- Carries a humanoid's upper body: it links the pelvis to the output of the waist's turning drive.
- Datum: centre of the pelvis frame's flat top, z up, x right.
- Frame top: 112 mm in x, 80 mm in y with rounded edges, 73 mm of it flat, with 6 mm dowels at (-30, -31) and (30, 31). An opening in its middle, 84 mm in x and 48 mm in y, leaves room for the sensor.
- A side plate rises 16 mm at each end, inner faces 112 mm apart. Each has five M4 clearance holes, 8 mm up, at y 0, ±14 and ±28.
- Drive output: faces down at z 28, 44 mm in diameter, six M5 threads on a 33 mm circle, and a 4 mm dowel on that circle toward +x, midway between two threads. The drive's fixed ring begins 5 mm above this face. Twelve M3 screw heads, 5.5 mm wide, stand 3 mm down from that ring on a 62 mm circle.
- An inertial sensor hangs below, on two M3 screws at x ±33.
- Loads: 82 N m turning, about 50 N m tipping.
- The upper body is lowered on complete. 30 a year.

Because the upper body comes down as one unit, this block has to find its own place. I mill it from 7075: a base 111.9 × 76 × 16 mm, which drops between the side plates with 0.1 mm of play. Its lower edges have a 1.2 mm chamfer as a lead-in.

The two dowels are 86 mm apart, so 82 N m loads each with 82 / 0.086 = 950 N. Five M4 screws from each side then hold the block.

A 54 mm neck rises to the drive. Its rim stands 1.5 mm up round the output and centres it, which leaves 3.5 mm to the fixed ring, but only 1.3 mm to the screw heads under it, so the neck must not grow wider. A 45 mm bore from below leaves 10 mm of metal under the output. The six M5 screws go in through that bore, with sunk heads, before the block meets the pelvis. The sensor's threads are in the underside.

The part in FreeCAD (millimetres):

```python
"""Waist block. Its chamfered ends go down between the side plates' tabs with play, onto two dowels.
The origin is the middle of the hip pitch axis, 76 mm below the pelvis frame's top; z up, x right."""

import math
import FreeCAD as App
import Part
from FreeCAD import Vector

HIP_Z = 1014  # hip pitch axis
WAIST_Z = 1118  # waist output face
METRIC = {3: (0.5, 3.4, 5.5, 6.2, 2.5), 4: (0.7, 4.5, 7, 7.6, 3), 5: (0.8, 5.5, 8.5, 9.5, 4)}
PILOT, PLAY = 1.5, 0.1  # depth of a link's pilot on a drive, play of a pilot
SLIP = 0.03

# The Medium drive's output
OUT_D = 44  # output flange: the crossed roller bearing's inner ring
OUT = (5, 33, 6)  # screw circles are (thread, circle, count)
DOWEL = (4, 10)  # diameter, length

PELVIS_HALF = 76
PELVIS_W = 112
WAIST_PINS = ((-30, -31), (30, 31))
WAIST_BLOCK_HALF, WAIST_BLOCK_T, WAIST_NECK_D, WAIST_LEAD_IN = 38, 16, 54, 1.2
WAIST_SCREWS_Y = (-28, -14, 0, 14, 28)
IMU_SCREWS = ((-33, 0), (33, 0))
HUB_T = 10  # a link's thickness on a drive's output

UP, DOWN, RIGHT, LEFT = Vector(0, 0, 1), Vector(0, 0, -1), Vector(1, 0, 0), Vector(-1, 0, 0)


def ring_of(pattern, z, out=UP):
    """The places of a screw circle; it straddles the x axis."""
    _, circle, count = pattern
    angles = [math.radians(360 * k / count + 180 / count) for k in range(count)]
    return [(Vector(circle / 2 * math.cos(a), circle / 2 * math.sin(a), z), out) for a in angles]


def bored(places, d, depth):
    """Cutters for holes; a place is the middle of a hole's mouth and the direction out of it."""
    return [Part.makeCylinder(d / 2, depth, at, out * -1) for at, out in places]


def tapped(places, thread, depth):
    return bored(places, thread, depth) + bored(places, tap_drill(thread), depth + 2 * METRIC[thread][0])


def cleared(places, thread, depth, sunk):
    return bored(places, METRIC[thread][1], depth) + bored(places, METRIC[thread][3], sunk)


def tap_drill(thread):
    return round(thread - METRIC[thread][0], 2)


def hub_grip(thick):
    """How much of a link lies under the heads of the output screws, which are sunk flush."""
    return thick - OUT[0] - 0.5


def on_output(z, thick):
    """Pilot, dowel hole and screw holes of a link on the output of the drive at z."""
    return (bored([(Vector(0, 0, z + PILOT), UP)], OUT_D + PLAY, PILOT)
            + bored([(Vector(OUT[1] / 2, 0, z), UP)], DOWEL[0] + SLIP, thick)
            + cleared(ring_of(OUT, z - thick, DOWN), OUT[0], thick, thick - hub_grip(thick)))


def waist_pins(z):
    return [(Vector(x, y, z), UP) for x, y in WAIST_PINS]


def waist_screws(x, out):
    return [(Vector(x, y, PELVIS_HALF + WAIST_BLOCK_T / 2), out) for y in WAIST_SCREWS_Y]


half, top = (PELVIS_W - PLAY) / 2, WAIST_Z - HIP_Z
block_top = PELVIS_HALF + WAIST_BLOCK_T

block = Part.makeBox(2 * half, 2 * WAIST_BLOCK_HALF, WAIST_BLOCK_T, Vector(-half, -WAIST_BLOCK_HALF, PELVIS_HALF))
block = block.makeChamfer(WAIST_LEAD_IN, [e for e in block.Edges if e.CenterOfMass.z < PELVIS_HALF + 0.01])
neck = Part.makeCylinder(WAIST_NECK_D / 2, top + PILOT - block_top, Vector(0, 0, block_top))
block = block.fuse(neck).removeSplitter()

block = block.cut(Part.makeCylinder(45 / 2, top - HUB_T - PELVIS_HALF, Vector(0, 0, PELVIS_HALF)))
holes = on_output(top, HUB_T)
holes += tapped(waist_screws(half, RIGHT) + waist_screws(-half, LEFT), 4, 9)
holes += bored(waist_pins(block_top), 6 + SLIP, WAIST_BLOCK_T)
holes += tapped([(Vector(x, y, PELVIS_HALF), DOWN) for x, y in IMU_SCREWS], 3, 7)

result = block.cut(holes).removeSplitter()
Part.show(result)
```
